A slim electric screwdriver is held upright on a sliding plate by a two-piece clamp. Design the half next to the plate; the outer half exists.

- The driver's body is a plain cylinder 24 mm in diameter. Its axis is 20 mm in front of the plate.
- Two M4 screws come through the plate, 16.5 mm to each side of the axis, and stand 8 mm out of it.
- The outer half begins 0.5 mm in front of the axis. Its two M4 screws are on the same lines and end 10 mm behind the axis.
- The clamp must resist 1.2 N·m about the driver's axis and 200 N along it.
- The driver has to come out without disturbing the plate's screws.

Sixty are needed each year.

Both pairs of screws lie on the same lines, so one M4 thread at each side can serve both. It runs right through the block. The plate's screw fills 8 mm from behind, the outer half's screw enters from the front, and 2 mm stays free between their tips. Loosening the front pair frees the driver and leaves the saddle in place.

The block is 42 mm wide and 16 mm long, milled from 6061. It stops 0.5 mm behind the axis, so a 1 mm gap remains between the halves and the screws squeeze the driver, not each other's faces.

With only 1 kN in each screw and friction of 0.15, the grip is 2 x 2,000 x 0.15 = 600 N. At 12 mm radius that is 7.2 N·m, six times the torque. The threads have 2.5 mm of wall to the bore and to the outside.

The model, in build123d:

```python
"""Driver saddle. The origin is on the driver's axis, at the middle of the block's length; y runs up the axis, z forward from the plate."""

from collections import namedtuple
from itertools import product as combinations
from build123d import *

UP = (0, 0, 1)
BACK = (0, 1, 0)
HANGING = (Align.CENTER, Align.CENTER, Align.MAX)


def grid(xs, ys, zs=0):
    """All points with these coordinates; each is one number or several."""
    return list(combinations(*(v if isinstance(v, (tuple, list)) else (v,) for v in (xs, ys, zs))))


def pair(half, middle=0):
    return (middle - half, middle + half)


Guide = namedtuple("Guide", "width height pitch thread sink top gap block_w block_l along across deep")
GUIDE12 = Guide(12, 8, 25, 3, 4.5, 13, 3, 27, 45.4, 20, 20, 3.5)
GUIDE9 = Guide(9, 6.5, 20, 3, 3.5, 10, 2, 20, 39.9, 16, 15, 3)
Z_SHOULDER = 26
HEAD_PLATE_T = 8
HEAD_Z = Z_SHOULDER + GUIDE12.top + HEAD_PLATE_T  # front face of the plate that carries the slide's rail
SLIDE_T = 8
SLIDE_Z = HEAD_Z + GUIDE9.top + SLIDE_T  # front face of the slide plate
BIT_X = 18
BIT_Z = 85
DRIVER_D = 24
SADDLE_Y = (-43, -27)
SADDLE_W = 42
SADDLE_GAP = 1
SADDLE_BOLTS = pair(16.5, BIT_X)


def panel(xs, ys, radius=0):
    """A rectangle between these edges."""
    with BuildSketch() as shape:
        with Locations((sum(xs) / 2, sum(ys) / 2)):
            size = abs(xs[1] - xs[0]), abs(ys[1] - ys[0])
            RectangleRounded(*size, radius) if radius else Rectangle(*size)
    return shape.sketch


def along_y(sketch, ys, mode=Mode.ADD):
    extrude(Plane.XZ.offset(-ys[0]) * sketch, amount=ys[1] - ys[0], dir=BACK, mode=mode)


def drilled(d, way, points, depth):
    with Locations(*[Plane(p, z_dir=way) for p in points]):
        Cylinder(d / 2, depth, align=HANGING, mode=Mode.SUBTRACT)


def threaded(d, way, points, depth):
    """A thread right through the block, drawn as a plain hole."""
    drilled(d, way, points, depth)


def saddle_half(zs, hole):
    """Feature: one half of the clamp round the driver, whose axis is y."""
    with BuildSketch() as side:
        add(panel(pair(SADDLE_W / 2), zs))
        Circle(DRIVER_D / 2, mode=Mode.SUBTRACT)
    along_y(side.sketch, pair((SADDLE_Y[1] - SADDLE_Y[0]) / 2))
    hole(4, UP, grid([x - BIT_X for x in SADDLE_BOLTS], 0, zs[1]), zs[1] - zs[0])


with BuildPart() as saddle:
    saddle_half((SLIDE_Z - BIT_Z, -SADDLE_GAP / 2), threaded)

result = saddle.part
```
